Eight of these hold the horizontal plates of a delivery robot apart, four in its base and four in its waist; that makes 8,000 a year. Each stands between two plates, 4.76 mm thick, whose facing surfaces are 139 mm apart. An M8 screw comes through a 9 mm hole in each plate, on the post's axis, and reaches up to 15.3 mm into the space between them. When somebody leans on the cabinet, one post sees about 300 N of push or pull and 45 N sideways. A moving tyre comes within 24 mm of the axis in the base.

With the same gap at both levels, one part can serve all eight places. I make it from bright round bar, faced to 139 mm and tapped M8 at both ends. The bar's surface needs no further turning, and the two faces set the distance between the plates.

Strength hardly matters: 45 N sideways gives 45 x 69.5 = 3.1 N m at the ends, or about 5 MPa. The end face decides the diameter. At 19.05 mm, less the 0.5 mm chamfer and the plate's 9 mm hole, 192 mm² remains. A screw tightened to 10 kN presses on it with 52 MPa, which 6061-T6 bears easily. The post also stays 14 mm clear of the tyre.

The threads are 18 mm deep, so a screw that reaches in 15.3 mm clamps before it bottoms. A small countersink at each thread helps the screw to start.

CAD program (build123d, mm):

```python
"""Post."""

from build123d import *

POST_D, POST_L = 19.05, 139
ON = (Align.CENTER, Align.CENTER, Align.MIN)


def holes(spots, d, way, depth):
    with Locations(*[Plane(spot, z_dir=way) for spot in spots]):
        Cylinder(d / 2, depth, align=ON, mode=Mode.SUBTRACT)


def cones(spots, d0, d1, way, depth, mode=Mode.SUBTRACT):
    with Locations(*[Plane(spot, z_dir=way) for spot in spots]):
        Cone(d0 / 2, d1 / 2, depth, align=ON, mode=mode)


def tapped_rod(d, length, thread, depth):
    """A rod on z = 0 with a chamfered, tapped hole in each end."""
    with BuildPart() as rod:
        Cylinder(d / 2, length, align=ON)
        chamfer(rod.edges().filter_by(GeomType.CIRCLE), 0.5)
        for z, way in ((0, 1), (length, -1)):
            holes([(0, 0, z)], thread, (0, 0, way), depth)
            holes([(0, 0, z)], thread - PITCH[thread], (0, 0, way), depth + 4 * PITCH[thread])
            cones([(0, 0, z)], thread + 0.6, thread, (0, 0, way), 0.3)
    return rod.part


PITCH = {3: 0.5, 4: 0.7, 5: 0.8, 6: 1, 8: 1.25, 12: 1.75}
POST_THREAD = (8, 18)

result = tapped_rod(POST_D, POST_L, *POST_THREAD)
```
